- Job: in the last planetary stage of a small wheel drive, take the torque from three planets to the output shaft.
- Datum: gearbox axis, with z = 0 at the planets' output-side faces and z positive toward the output.
- Planets: nylon, 4.5 mm wide, bore 3.15 mm, at radius 9 mm, 120° apart. Their hubs are 6 mm across; outside the hub a gate mark may stand 0.5 mm proud of z = 0.
- Sun gear: ends at z = 0.5 and carries a 2.5 mm spigot up to z = 2.5, which needs a bearing.
- Shaft: hexagon head, 8 mm across flats, from z = 2.7 to 5.7. A fixed bush face lies at z = 5.9.
- Room: 29.9 mm across inside the ring gear's teeth; the plate of the stage before lies at z = -4.7.
- Torque 0.1 N m, peak 0.3 N m, at 100 rpm, greased and closed in.
- 120,000 a year.

Plate, pins and shaft socket are one acetal moulding, which runs well against nylon planets and needs no pressed pins.

At the peak each pin carries 0.3 / (3 x 0.009) = 11 N. A 3 mm pin, loaded 2.45 mm from its collar, bends to about 10 MPa, so plastic pins suffice.

Each pin starts with a collar 5.4 mm across and 0.5 mm high. The planet's hub runs on it, and the gate mark outside the hub stays clear of the plate. The pins' ends are chamfered to enter the planets.

The plate is 24 mm across and 2 mm thick, with a 2.65 mm hole in which the sun's spigot turns. Above it a 13 mm hub holds the shaft's head in an 8.1 mm hexagon. That leaves 1.8 mm of wall at the corners. The socket's mouth is chamfered to guide the shaft's head in.

The model, in build123d:

```python
"""Output carrier. Here z = 0 is the plate's face toward the planets, which lies at z = 0.7 in the brief."""

import math
from build123d import *

DRAFT = 1
FINE_DRAFT = 0.6
LEAD_IN = 0.4
MODULE = 0.5
SUN_TEETH = 10
PLANET_TEETH = 26
PLANET_ANGLES = (0, 120, 240)
PLANET_R, GEAR_W, PLANET_PIN_D = MODULE * (SUN_TEETH + PLANET_TEETH) / 2, 5, 3
GATE_ROOM = 0.5  # a gate leaves a vestige up to this high, which must lie free
PLANET_CORE = (6, 8.8, 1.5)
SHAFT_HEAD_AF = 8
SHAFT_HEAD_H = 3
HEX_PLAY = 0.1
CARRIER_D = 24
CARRIER_T = 2
PILOT_D = 2.5
OUTPUT_CAP = (13, 1.6)
UP = (Align.CENTER, Align.CENTER, Align.MIN)
CENTRE = [(0, 0)]


def tan(degrees):
    return math.tan(math.radians(degrees))


def polar(radius, angle):
    return radius * math.cos(math.radians(angle)), radius * math.sin(math.radians(angle))


def level(z):
    return Plane.XY.offset(z)


def post(d, z0, z1, places=CENTRE, draft=FINE_DRAFT, mode=Mode.ADD):
    """Round posts, d across at z0, that narrow toward z1."""
    height = abs(z1 - z0)
    with Locations(*[Location((x, y, z0), (0 if z1 > z0 else 180, 0, 0)) for x, y in places]):
        if draft:
            Cone(d / 2, d / 2 - height * tan(draft), height, align=UP, mode=mode)
        else:
            Cylinder(d / 2, height, align=UP, mode=mode)


def bore(d, z0, z1, places=CENTRE, draft=0):
    post(d, z0, z1, places, draft, Mode.SUBTRACT)


def lead_in(d, mouth, way, places=CENTRE, size=LEAD_IN):
    """Chamfers the mouths of holes that run up (way 1) or down (way -1) from there."""
    bore(d + 2 * size, mouth, mouth + way * (size + 0.05), places, 45)


def drafted(height, draft=DRAFT, mode=Mode.ADD, sketch=None):
    """Extrudes a level sketch up or down, narrowing by the draft."""
    way, solids = math.copysign(1, height), []
    for solid in extrude(sketch, abs(height), dir=(0, 0, way), mode=Mode.PRIVATE).solids():
        box = solid.bounding_box()
        walls = [face for face in solid.faces() if abs(face.normal_at().Z) < 0.5]
        solids.append(solid.draft(walls, Plane((0, 0, box.min.Z if way > 0 else box.max.Z), z_dir=(0, 0, way)), draft) if draft else solid)
    add(solids, mode=mode)


def hexagon(across, z0, z1, mode=Mode.ADD, draft=0):
    with BuildSketch(level(z0)) as plan:
        RegularPolygon(across / 2, 6, major_radius=False)
    drafted(z1 - z0, draft, mode, plan.sketch)


def head_socket(mouth, floor):
    """The hexagon that takes an output shaft's head."""
    hexagon(SHAFT_HEAD_AF + HEX_PLAY, mouth, floor, Mode.SUBTRACT)
    lead_in(SHAFT_HEAD_AF + HEX_PLAY, mouth, math.copysign(1, floor - mouth), size=2 * LEAD_IN)


def carrier_plate():
    pins = [polar(PLANET_R, angle) for angle in PLANET_ANGLES]
    post(CARRIER_D, 0, CARRIER_T, draft=0)
    post(PLANET_PIN_D, 0, -GEAR_W, pins, 0)
    post(PLANET_CORE[0] - 0.6, 0, -GATE_ROOM, pins, 0)  # the planets' hubs run on these collars


with BuildPart() as carrier:
    carrier_plate()
    post(OUTPUT_CAP[0], CARRIER_T, CARRIER_T + SHAFT_HEAD_H, draft=0)
    head_socket(CARRIER_T + SHAFT_HEAD_H, CARRIER_T)
    bore(PILOT_D + 0.15, 0, CARRIER_T)
    chamfer(carrier.edges().filter_by(GeomType.CIRCLE).group_by(Axis.Z)[0], 0.3)

result = carrier.part
```
